- The shaft pulls a coil spring against a stack of friction plates, which lock the lean of a chair's back. A cam lever pushes on its right end to free them.
- Datum: the middle between two walls at ±25 to ±28 mm; right is positive.
- From the left: an M10 locknut, 11.4 mm long, bears at -41.5 mm on a spacer, 13.5 mm long and bored 11 mm, that stands on the wall. Then come a 10.1 mm hole in the wall, a bush bored 10.1 mm up to -1.5 mm, and the spring, 15 mm inside.
- The spring pushes right on a 2.5 mm plate that can't turn, with its outer face at 32.5 mm and a 10.3 mm square hole.
- The locked cam's face is at 40.7 mm and needs 1.2 mm of play, set at the nut. It slides up to 8 mm off the axis. The lever's tail passes 14 mm below the axis.
- Loads: 1,260 N of pull when locked; when freed, plate and cam squeeze the head with 1,440 N and the shank goes slack; 3.5 kN across the shaft, spread from -22.5 to -5 mm, held by the left wall's hole and by the plate.
- 20,000 a year.

The pull is small: 1,260 N on an M10 thread is 22 MPa. The side load decides. Between wall and plate it bends the shaft with about 29 Nm, or 300 MPa in a 10 mm shank even without help from the bush.

The cam rubs on the shaft's end under the full spring force, so that face must be hard while the shank stays tough. The shaft is therefore 16MnCr5, cold-headed and case-hardened.

- The head is 21 mm across, so the cam stays on it at 8 mm off the axis, and the lever's tail clears it by 3.5 mm. Its 7 mm height leaves the 1.2 mm of play.
- A 10.1 mm square neck, 4 mm long, sits in the plate's hole. The nut can then be set from the left without holding the head.
- The shank is 90 mm long. Its last 26 mm are threaded, which starts outside the left wall, so the wall bears on plain shank and the nut has thread to spare both ways.

CAD program (CadQuery, mm):

```python
"""Clamp shaft. M10, with a square neck; the cam runs on its hardened head.

z = 0 is the head's underside, 32.5 mm right of the middle between the walls; +z points right.
"""

import cadquery as cq

PIN_D = 10
SHAFT_L = 90
SHAFT_HEAD_D = 21
SHAFT_HEAD_H = 7
NECK_W = 10.1
NECK_L = 4
NECK_R = 1.5

head = (
    cq.Workplane("XY")
    .circle(SHAFT_HEAD_D / 2)
    .extrude(SHAFT_HEAD_H)
    .edges("%CIRCLE")
    .chamfer(0.5)
)
shaft = cq.Workplane("XY").circle(PIN_D / 2).extrude(-SHAFT_L)
neck = (
    cq.Workplane("XY")
    .rect(NECK_W, NECK_W)
    .extrude(-NECK_L)
    .edges("|Z")
    .fillet(NECK_R)
)

result = head.union(shaft).union(neck)
```
